A robot's gearmotor drives a clutch gear through a pinion on its output shaft. Overhung, the shaft would bend under the tooth force; its free end needs a support. Sizes in mm: "back" from the clutch axle, "out" along it from the robot's centre.

- Shaft: 10 journal at 30 back, level with the axle, in a plain bush 10 x 12 x 6.
- The pinion's end face is 52.7 out; the journal runs on for 7 more.
- Clutch: pressure plate and springs turn beside the stay, up to 20.5 from the axle. The clutch is slid in along its axle past the fitted stay, and its gear reaches 21.
- Floor: 24 below the axle. M4 screws come up through it at 26 and 48.5 back, 3 mm dowels at 33.5 and 41 back, all 57.7 out.
- Load: 1.9 kN up or down and 0.7 kN sideways when the clutch slips, taken here alone in the worst case.
- 150 a year.

Bush and gearhead must line up, so the stay is a solid 8 mm plate of 6061, milled and bored, and set on the floor by two dowels. Two M4 screws from below hold it.

It starts 1 mm beyond the pinion's end face. Its front edge is at 21.5 mm, 1 mm clear of the turning clutch and 0.5 mm clear of its gear as that slides past, which leaves 2.5 mm of metal in front of the 12 mm bore. If that thin side carries half of 1.9 kN, it sees 950 / (2.5 x 8) = 48 MPa, well within 6061-T6.

Forward, a foot 12 mm high could gain less than 4 mm under the round of the clutch. The tooth force pushes the pinion away from the clutch, so the foot grows backward to 53 mm, and the rear edge slopes up from it to the top. That gives the sideways force a wide base.

The top ends 9.5 mm above the shaft's centre, 3.5 mm over the bore. A 0.4 mm chamfer on the pinion's side leads the bush in.

CAD program (build123d, mm):

```python
"""Pinion stay. Carries the end of the gearhead's shaft, so that the tooth force is not overhung.

The origin is on the clutch axle, level with the face towards the pinion, 53.7 out; x points back, y down and z out.
"""

import math
from build123d import *

AXLE_Z = 61
BAY_Z = 37
PITCH = {2: 0.4, 2.5: 0.45, 3: 0.5, 4: 0.7, 5: 0.8, 6: 1}
LEAD_IN = 0.4
MOUNT_T = 8
FOOT_THREAD = 8.2
DOWEL_D = 3
DOWEL_DEEP = 5
FLIPPER_MOTOR_Y = 30
STAY_FOOT = (21.5, 53)
STAY_SCREWS = (26, 48.5)
STAY_DOWELS = (33.5, 41)
STAY_TOP = 9.5
STAY_BUSH = (10, 12, 6)
DOWN = (Align.CENTER, Align.CENTER, Align.MAX)


def on(plane, points, z=0):
    """Places on a face, each with z pointing out of the metal."""
    return [plane.location * Pos(u, v, z) for u, v in points]


def at_height(points, z):
    return on(Plane.XY, points, z)


FLIPPED = Rot(180, 0, 0)


def bore(places, d, depth):
    with Locations(*places):
        Cylinder(d / 2, depth, align=DOWN, mode=Mode.SUBTRACT)


def core_depth(d):
    return round(1.6 * PITCH[d] + 0.04, 1)


def tapped(places, d, depth):
    """A blind thread, with the core hole that runs on under it."""
    core, end = round(d - PITCH[d], 2), depth + core_depth(d)
    hole = turned([(0, 0), (d, 0), (d, -depth), (core, -depth), (core, -end), (0, -end)])
    with Locations(*places):
        add(hole, mode=Mode.SUBTRACT)


def chamfered(places, d, size):
    """A 90 degree mouth on a hole."""
    with Locations(*places):
        Cone(d / 2, d / 2 + size, size, align=DOWN, mode=Mode.SUBTRACT)


def outline(points, plane=Plane.XY, radius=0):
    with BuildSketch(plane) as sketch:
        Polygon(*counterclockwise(points), align=None)
        if radius:
            fillet(sketch.vertices(), radius)
    return sketch.sketch


def counterclockwise(points):
    points = list(points)
    area = sum(a[0] * b[1] - a[1] * b[0] for a, b in zip(points, points[1:] + points[:1]))
    return points if area > 0 else points[::-1]


def half_section(steps):
    """The corners (r, z) of a turned piece, from its steps (diameter, z, chamfer)."""
    points, plain = [], [(s[0] / 2, s[1]) for s in steps]
    for k, (step, here) in enumerate(zip(steps, plain)):
        if len(step) < 3:
            points.append(here)
            continue
        for other in (plain[k - 1], plain[(k + 1) % len(plain)]):
            share = step[2] / math.dist(here, other)
            points.append(tuple(u + (v - u) * share for u, v in zip(here, other)))
    return points


def turn(steps, mode=Mode.ADD):
    revolve(outline(half_section(steps), Plane.XZ), Axis.Z, mode=mode)


def turned(steps):
    with BuildPart() as piece:
        turn(steps)
    return piece.part


MOUNT_FOOT = BAY_Z - AXLE_Z


def mount_foot(screws, dowels, up=1):
    sole = lambda ys: [Pos(y, up * MOUNT_FOOT, MOUNT_T / 2) * Rot(up * 90, 0, 0) for y in ys]
    tapped(sole(screws), 4, FOOT_THREAD)
    bore(sole(dowels), DOWEL_D + 0.03, DOWEL_DEEP)


(y0, y1), shaft = STAY_FOOT, [(FLIPPER_MOTOR_Y, 0)]
with BuildPart() as stay:
    with BuildSketch() as side:
        Polygon((y0, -MOUNT_FOOT), (y0, -STAY_TOP), (FLIPPER_MOTOR_Y + STAY_TOP, -STAY_TOP), (y1, -MOUNT_FOOT / 2), (y1, -MOUNT_FOOT), align=None)
        fillet(side.vertices().group_by(Axis.Y)[0], 6)
    extrude(amount=MOUNT_T)
    bore(at_height(shaft, MOUNT_T), STAY_BUSH[1], MOUNT_T)
    chamfered([p * FLIPPED for p in at_height(shaft, 0)], STAY_BUSH[1], LEAD_IN)
    mount_foot(STAY_SCREWS, STAY_DOWELS, -1)

result = stay.part
```
